In a 200 V motor, each stator slot needs insulation between its steel walls and the coils of 1.46 mm enamelled wire wound through it. The slot is 90 mm long and 12.7 mm deep, 10.7 mm wide near the bore and 17.5 mm at its flat floor; at the bore end, two steel lips stand square to the flanks and reach 3.7 mm inward from them, leaving a 3.5 mm mouth for the winding needle. At both ends of the core, a plastic cap on each tooth, as wide as the tooth's 10 mm, carries the wire round from slot to slot. The steel reaches 110 °C, the winding is later soaked in resin, and with twelve slots a motor 240,000 are needed a year.

At 240,000 a year I want a piece that a machine can push into the slot from the end without folding anything. An extruded polyester channel, cut to length, holds its own shape and stays put until the resin fixes it.

The wall is 0.5 mm and lies on the floor, both flanks and the backs of the steel lips. Its own lips are 3.5 mm long. They cover nearly all of the 3.7 mm of steel there, yet stop short of the mouth, so the needle can't catch them.

It is 94 mm long, 2 mm more than the core at each end. The wire turns round the plastic caps, and the overhang lies along their sides and covers the joint between cap and steel. Without it, the insulation would stop right at the core's sharp edge, just where the wire passes. The bends are rounded to suit the slot's corners, 0.5 mm inside and 1 mm outside.

CAD program (CadQuery, mm):

```python
"""Slot liner."""

import math
import cadquery as cq

SLOTS = 12
SHEETS = 180
SHEET_T = 0.5
CORE_L = SHEETS * SHEET_T
TOOTH_W = 10
SHOE_BACK = 39.3
SLOT_FLOOR = 52
LINER_T, LINER_BEND, LINER_LIP, OVERHANG = 0.5, 0.5, 3.5, 2
LINER_L = CORE_L + 2 * OVERHANG


def polar(r, angle):
    return r * math.cos(math.radians(angle)), r * math.sin(math.radians(angle))


def swung(point, angle):
    return polar(math.hypot(*point), math.degrees(math.atan2(point[1], point[0])) + angle)


def prism(points, length):
    """A polygon, extruded; a third number rounds that corner."""
    body = cq.Workplane("XY").polyline([p[:2] for p in points]).close().extrude(length)
    for x, y, radius in (p for p in points if len(p) == 3):
        corner = cq.selectors.NearestToPointSelector((x, y, length / 2))
        body = body.edges(corner).fillet(radius)
    return body


def liner_skin(inset):
    """One face of a liner that lies on the backs of the shoes, the flanks and the floor of its slot."""
    half, flank, r = 180 / SLOTS, TOOTH_W / 2 + inset, LINER_BEND + LINER_T - inset
    c, s = polar(1, half)
    side = [swung((SHOE_BACK + inset, TOOTH_W / 2 + LINER_LIP), -half),
            (*swung((SHOE_BACK + inset, flank), -half), r),
            (*swung(((SLOT_FLOOR - inset - s * flank) / c, flank), -half), r)]
    return side + [(x, -y, *radius) for x, y, *radius in side[::-1]]


liner = prism(liner_skin(0) + liner_skin(LINER_T)[::-1], LINER_L)

result = liner
```
